A self-driving litter bin rolls partly on two front casters. This part carries them above the base plate. Coordinates are from the robot's centre, front −y, in mm.

- Casters bolt up against its underside at (±60, −148): plates 52 square, four M5 screws at 40 pitch.
- Spacers 16 long hold it above the base plate at (±9, −156) and (±160, −105). M6 screws come up from below.
- At (±160, −105) those screws run on into 16 mm pillars standing on top.
- A scanner bracket sits on top, with M4 screws at (±18, −132).
- Wheel pivots stand at the same height: keep out of x = ±82 to ±138 behind y = −112.
- A round skirt limits it to a radius of 212.
- Load: 245 N upward at each caster, when the front pair takes the whole loaded weight. Each wheel touches the floor 18 off its swivel's axis, and can point any way.
- Indoor, with wet floors. 200 a year.

Everything bolts to one level, so a flat laser-cut plate does the job without bends. I take 6 mm S235, zinc plated against wet floors. Six millimetres gives the M6 spacer screws a thread one diameter deep and the M5 caster screws slightly more, so no nuts are needed under the scanner.

The middle is 60 deep, from y = −116 to −176, which covers the caster plates and stays 4 clear of the pivots. Outside the pivots, two arms turn back to y = −95 to reach the pillars. Their holes are 6.6 clearance, because those screws pass through.

Between the supports at x = 9 and 160, 245 N at x = 60 bends the plate with 245 × 51 × 100 / 151 = 8,300 N mm. The wheel's offset from its swivel adds up to 245 × 18 = 4,400 N mm. Taking 50 mm of width, to allow for two caster holes, the total of 12,700 N mm gives 42 MPa, far below the steel's 235. The front corners are cut obliquely to stay inside the skirt.

CAD program (FreeCAD, mm):

```python
"""Front beam. It reaches round the wheel pivots to the front pillars."""

import math
import FreeCAD as App
import Part
from FreeCAD import Vector

FRONT_CASTER, REAR_CASTER = (60, -148), (90, 132)  # each swings out to the skirt; the front pair stands well forward, against braking
CASTER_SCREWS = 40
BEAM_T = 6
FRONT_BEAM_Y = (-116, -176)
PILLAR_AT = (160, 105)
FRONT_SPACER = (9, -156)
BRACKET_SCREW = (18, -132)
CLEAR = {3: 3.4, 4: 4.5, 5: 5.5, 6: 6.6}  # ISO 273, medium


def corners(x, y, at=(0, 0)):
    return [(at[0] + i * x, at[1] + j * y) for j in (-1, 1) for i in (-1, 1)]


def pair(x, y):
    """Left, then right."""
    return [(x, y), (-x, y)]


def pitched(size, at=(0, 0)):
    return corners(size[0] / 2, size[1] / 2, at)


FRONT_PILLARS_AT = corners(*PILLAR_AT)[:2]
CASTERS_AT = pair(*FRONT_CASTER)[::-1] + pair(*REAR_CASTER)[::-1]
CASTER_SCREWS_AT = [spot for at in CASTERS_AT for spot in pitched((CASTER_SCREWS, CASTER_SCREWS), at)]
BRACKET_SCREWS_AT = [(s * BRACKET_SCREW[0], BRACKET_SCREW[1]) for s in (-1, 1)]


def outline(points):
    """A closed face through (x, y, radius), with an arc at each corner."""
    arcs = []
    for before, corner, after in zip(points[-1:] + points[:-1], points, points[1:] + points[:1]):
        at, radius = Vector(corner[0], corner[1], 0), corner[2]
        way_in = (at - Vector(before[0], before[1], 0)).normalize()
        way_out = (Vector(after[0], after[1], 0) - at).normalize()
        half_turn = way_in.getAngle(way_out) / 2
        leg = radius * math.tan(half_turn)
        inward = (way_out - way_in).normalize()
        middle = at + inward * (radius / math.cos(half_turn) - radius)
        arcs.append((at - way_in * leg, middle, at + way_out * leg))
    edges = []
    for arc, following in zip(arcs, arcs[1:] + arcs[:1]):
        edges.append(Part.Arc(*arc).toShape())
        edges.append(Part.makeLine(arc[2], following[0]))
    return Part.Face(Part.Wire(edges))


def drill(places, d):
    """Cutters for round holes through the beam."""
    return [Part.makeCylinder(d / 2, BEAM_T + 2, Vector(x, y, -1)) for x, y in places]


def beam_outline(half):
    """A caster beam's plan, from the corners of its left half."""
    return outline([*half, *[(-x, y, r) for x, y, r in half[::-1]]])


near, far = FRONT_BEAM_Y
x, y = FRONT_PILLARS_AT[1]
shape = beam_outline([(x - 18, near, 4), (x - 14, y + 10, 6), (x + 10, y + 10, 6), (x + 10, y - 11, 8), (FRONT_CASTER[0] + 46, far, 10)])
holes = (
    drill(FRONT_PILLARS_AT, CLEAR[6])
    + drill(pair(*FRONT_SPACER), 6)
    + drill(CASTER_SCREWS_AT[:8], 5)
    + drill(BRACKET_SCREWS_AT, 4)
)
part = shape.extrude(Vector(0, 0, BEAM_T)).cut(holes)

result = part
Part.show(result)
```
